Design the pinion that drives a robot reducer in oil at up to 3,500 rpm and 54 Nm, reversing all day. Its teeth are fixed by the wheel: 11 teeth, normal module 1.75, 25° left-hand helix, profile shift 0.3. From the motor shaft's end face the wheel covers 4 to 19 mm ahead; behind that face the 30 mm shaft has a ground socket, 17 mm across and 26 deep, with an M8 thread below it. Worn pinions must come out in the field without heat, and 3,000 are made a year.

Reversing tooth loads call for a hard surface on a tough core, so I hob the teeth in 16MnCr5 and case-harden it. The teeth are 21 mm wide and overlap the wheel at both ends.

A shank 17.04 mm across and 25 long is pressed into the socket. The 0.04 mm of interference carries about 164 Nm, three times the peak, with no keyway to weaken so small a section. The shank is thinner than the 17.9 mm tooth root, so the hob runs out freely. Its relief, 16.4 mm across, is the weakest section: about 240 MPa with bending and torsion together.

An 8.5 mm bore passes the M8 screw that keeps the teeth on the shaft's end. It is also the tapping size for M10, so the front 10 mm are threaded. A screw there, pushing on a rod, jacks the pinion out cold. The piece is blackened.

CAD program (CadQuery, mm):

```python
"""Pinion. The shaft's end face lies at Z = -62; the teeth stand ahead of it, toward -Z, and the shank behind it."""

from math import acos, atan, cos, degrees, pi, radians, sin, tan
import cadquery as cq

PINION_END, PINION_W = -62, 21
MODULE, TEETH, HELIX, SHIFT, BACKLASH = 1.75, 11, -25, 0.3, 0.1
SHANK_D, SHANK_L, PINION_FIT = 17, 25, 0.04  # a press fit, H6/v5, both faces ground
GRIND_RELIEF = 1.5
PINION_BORE = 8.5
PULLER_THREAD = 10
PULLER_L = 10
SHAFT_Z = PINION_END
PINION_Z = PINION_END - PINION_W
PINION_D = MODULE * (TEETH / cos(radians(HELIX)) + 2 + 2 * SHIFT)


def polar(r, angle):
    return r * cos(radians(angle)), r * sin(radians(angle))


def lean(length, angle):
    return length * tan(radians(angle))


def gear(module, teeth, helix=0, shift=0.0, backlash=BACKLASH, tip=1.0, root=1.25):
    """The outline, across the axis, of involute teeth with a normal pressure angle of 20 degrees and a tooth on +X."""
    pitch_r = module * teeth / cos(radians(helix)) / 2
    pressure = atan(tan(radians(20)) / cos(radians(helix)))
    base_r, tip_r, root_r = pitch_r * cos(pressure), pitch_r + module * (tip + shift), pitch_r - module * (root - shift)
    half = (pi / 2 + 2 * shift * tan(radians(20))) / teeth - backlash / (2 * pitch_r) + tan(pressure) - pressure
    radii = [root_r + (tip_r - root_r) * k / 6 for k in range(7)]
    rolls = [acos(min(base_r / r, 1)) for r in radii]
    flank = [(r, degrees(half - tan(a) + a)) for r, a in zip(radii, rolls)]
    flank[0] = (root_r, flank[0][1] + degrees(0.2 * module / root_r))
    sketch = cq.Workplane("XY").moveTo(*polar(root_r, -flank[0][1]))
    for k in range(teeth):
        at, step = 360 * k / teeth, 360 / teeth
        sketch = (
            sketch.spline([polar(r, at - a) for r, a in flank[1:]], includeCurrent=True)
            .threePointArc(polar(tip_r, at), polar(tip_r, at + flank[-1][1]))
            .spline([polar(r, at + a) for r, a in flank[-2::-1]], includeCurrent=True)
            .threePointArc(polar(root_r, at + step / 2), polar(root_r, at + step - flank[0][1]))
        )
    return sketch.close()


def pinion_outside():
    tip, shank, end = PINION_D / 2, (SHANK_D + PINION_FIT) / 2, SHAFT_Z + SHANK_L
    return [(tip - 1.2, PINION_Z), (tip, PINION_Z + 1.2), (tip, PINION_END - 0.5), (tip - 0.5, PINION_END),
            (shank, PINION_END), (shank, end - 1.5), (shank - 0.3, end)]


# With a friction of 0.12 the fit alone carries 160 N m, and 110 at its least interference: twice the peak torque. The screw keeps the teeth on the shaft's end.
twist = degrees(lean(PINION_W + 2, HELIX) / (MODULE * TEETH / cos(radians(HELIX)) / 2))
teeth = (
    gear(MODULE, TEETH, HELIX, SHIFT, tip=1.1)
    .twistExtrude(PINION_W + 2, twist)
    .translate((0, 0, PINION_Z - 1))
    .union(cq.Workplane("XY", origin=(0, 0, PINION_END + 0.5)).circle(PINION_D).extrude(2 * SHANK_L))
)

# grinding relief
relief = (
    cq.Workplane("XY", origin=(0, 0, PINION_END))
    .circle(PINION_D / 2)
    .circle((SHANK_D - 0.6) / 2)
    .extrude(GRIND_RELIEF)
)
puller = cq.Workplane("XY", origin=(0, 0, PINION_Z)).circle(PULLER_THREAD / 2).extrude(PULLER_L)

result = (
    cq.Workplane("XZ")
    .polyline([(PINION_BORE / 2, PINION_Z), *pinion_outside(), (PINION_BORE / 2, SHAFT_Z + SHANK_L)])
    .close()
    .revolve(360, (0, 0, 0), (0, 1, 0))
    .intersect(teeth)
    .cut(relief)
    .cut(puller)
)
```
